- A 13 inch propeller for a quadcopter, turning anticlockwise seen from above.
- Lift 54 N at 9,400 rpm, taking no more than 1.2 N m.
- It sits on a 19 mm metal face with six radial V grooves, 90 degrees and 0.9 mm deep, evenly spaced. These can drive it.
- Shaft: 5.96 mm. Above the face it is plain for 11.8 mm, with M6 thread from 13.8 to 25.2 mm. A 2 mm washer, 22.5 mm across, and a 7.5 mm high lock nut go on top.
- Drive must not depend on how tight the nut stays.
- Crews break them weekly: a set of four should cost under €10.
- Outdoors, 0 to 40 °C. 4,000 a year.

The price of a set rules out laid-up carbon, so this is an injection moulding in PA6-GF30.

Diameter is fixed at 330 mm. Three blades spread the lift; two of the same chord would have to turn about a fifth faster. Pitch is around 10 inch toward the tip. The blades thin from 4.2 mm at the hub to under 2 mm near the tip. Their edges stay blunt, 0.8 mm leading and 0.7 mm trailing, so the melt fills them.

The hub is 20 mm across and 13 mm high, which puts the washer over the start of the thread and leaves the nut its full length. Six pockets from above leave about 2 mm of wall toward the bore and the rim, since a solid hub would sink and cool slowly.

Six ribs, 0.7 mm high, from radius 4 to 9 mm, lie in the grooves. They carry 1.2 N m at about 9 MPa even if the nylon relaxes under the nut. Blade-root fatigue is to be tested.

CAD program (CadQuery, mm):

```python
"""Propeller CCW."""

import math
import cadquery as cq

SERRATIONS, GROOVE_DEPTH, RIB_H, RIB_SPAN = 6, 0.9, 0.7, (4, 9)  # 90 degree grooves in the seat drive ribs under the propeller's hub
SHAFT_D = 6
PROP_R, BLADES, HUB_D, HUB_H, DRAFT = 165, 3, 20, 13, 1
HUB_CORES, HUB_CORE_D, HUB_CORE_R, HUB_FLOOR = 6, 3.2, 6.4, 2.5
BLADE = [(4, 6.5, 10.6, -6.5, 2.4, 4.2), (12, 8, 11.8, -8, 1.6, 4.2), (22, 10.6, 14.2, -10.4, 0.9, 3.9), (36, 12.4, 16, -12.2, 0.6, 3.5), (52, 12.6, 15.6, -12.4, 0.8, 3.1),
         (80, 11.8, 12.4, -11, 2.2, 2.6), (110, 10, 10, -8.4, 3.6, 2.1), (140, 7.4, 8.8, -5.6, 4.9, 1.6), (168, 4.8, 8, -3.6, 5.9, 1.2)]
BLADE_STEPS, CAMBER = 21, 0.04
NOSE_LAND, TAIL_LAND = 0.8, 0.7  # blunt edges that the melt fills
TIP_EDGE = [(158, 9, 0), (163.2, 3, 6), (PROP_R, -3.5, 1), (PROP_R - 1.5, -8, 0)]


def serrations(start, end, height):
    """The ribs that lie in the grooves of the propeller's seat: from radius start to end, under z = 0."""
    tip = GROOVE_DEPTH - height
    vee = (
        cq.Workplane("YZ", origin=(start, 0, 0))
        .polyline([(-GROOVE_DEPTH, 0), (-tip, -height), (tip, -height), (GROOVE_DEPTH, 0)])
        .close()
        .extrude(end - start)
        .val()
    )
    return cq.Workplane("XY").polarArray(0, 0, 360, SERRATIONS).eachpoint(lambda loc: vee.moved(loc), True)


def blade_row(r):
    """The blade's row at any radius, on a smooth curve through the listed ones."""
    k = min(max(sum(row[0] <= r for row in BLADE) - 1, 0), len(BLADE) - 2)
    before, a, b, after = BLADE[max(k - 1, 0)], BLADE[k], BLADE[k + 1], BLADE[min(k + 2, len(BLADE) - 1)]
    h = b[0] - a[0]
    t = (r - a[0]) / h
    return [(1 + 2 * t) * (1 - t) ** 2 * a[i] + t * (1 - t) ** 2 * h * (b[i] - before[i]) / (b[0] - before[0]) + t * t * (3 - 2 * t) * b[i]
            + t * t * (t - 1) * h * (after[i] - a[i]) / (after[0] - a[0]) for i in range(1, 6)]


def aerofoil(r, hand, side):
    """Points from the leading to the trailing edge on the back (side 1), the mean line (0) or the face (-1) of the blade along +x."""
    nose_y, nose_z, tail_y, tail_z, thick = blade_row(r)
    chord, points = math.hypot(nose_y - tail_y, nose_z - tail_z), []
    steep = chord / (nose_y - tail_y)
    for s in (0, 0.03, 0.1, 0.2, 0.35, 0.5, 0.65, 0.8, 0.9, 1):
        land = NOSE_LAND + (TAIL_LAND - NOSE_LAND) * s
        depth = land + (thick * steep - land) * 2.6 * math.sqrt(s) * (1 - s)
        points.append(cq.Vector(r, hand * (nose_y + (tail_y - nose_y) * s), nose_z + (tail_z - nose_z) * s + 4 * CAMBER * chord * s * (1 - s) + side * depth / 2))
    return points


BLADE_RADII = [BLADE[0][0] + (BLADE[-1][0] - BLADE[0][0]) * k / (BLADE_STEPS - 1) for k in range(BLADE_STEPS)]


def blade_section(r, hand):
    back, face = aerofoil(r, hand, 1), aerofoil(r, hand, -1)
    steps = list(range(len(back)))
    return cq.Wire.assembleEdges([
        cq.Edge.makeSpline(back, parameters=steps),
        cq.Edge.makeLine(back[-1], face[-1]),
        cq.Edge.makeSpline(face[::-1], parameters=steps),
        cq.Edge.makeLine(face[0], back[0]),
    ])


def hub_cores():
    """The pockets that keep the hub's walls thin."""
    depth = HUB_H - HUB_FLOOR
    core = cq.Solid.makeCone(HUB_CORE_D / 2 - depth * math.tan(math.radians(DRAFT)), HUB_CORE_D / 2, depth)
    return (
        cq.Workplane("XY", origin=(0, 0, HUB_FLOOR))
        .polarArray(HUB_CORE_R, 180 / HUB_CORES, 360, HUB_CORES)
        .eachpoint(lambda loc: core.moved(loc), True)
    )


def propeller(hand):
    """hand: 1 turns anticlockwise from above, -1 is its mirror image."""
    r, lean = HUB_D / 2, HUB_H / 2 * math.tan(math.radians(DRAFT))
    beyond = TIP_EDGE + [(PROP_R + 10, TIP_EDGE[-1][1], 0), (PROP_R + 10, TIP_EDGE[0][1], 0)]
    trim = cq.Workplane("XY").polyline([(x, hand * y) for x, y, _ in beyond]).close().extrude(HUB_H)
    for x, y, corner in beyond:
        if corner:
            trim = trim.edges(cq.selectors.NearestToPointSelector((x, hand * y, HUB_H / 2))).fillet(corner)
    blade = cq.Workplane(obj=cq.Solid.makeLoft([blade_section(radius, hand) for radius in BLADE_RADII])).cut(trim).val()
    blades = cq.Workplane("XY").polarArray(0, 0, 360, BLADES).eachpoint(lambda loc: blade.moved(loc), True)

    prop = (
        cq.Workplane("XZ")
        .polyline([(0, 0), (r - lean, 0), (r, HUB_H / 2), (r - lean, HUB_H), (0, HUB_H)])
        .close()
        .revolve(360, (0, 0, 0), (0, 1, 0))
        .union(blades)
        .cut(hub_cores())
        .union(serrations(*RIB_SPAN, RIB_H))
    )
    underside = cq.Workplane(cq.Plane(origin=(0, 0, 0), xDir=(1, 0, 0), normal=(0, 0, -1)))
    return prop.copyWorkplane(underside).cskHole(SHAFT_D, SHAFT_D + 1, 90)


result = propeller(1)
```
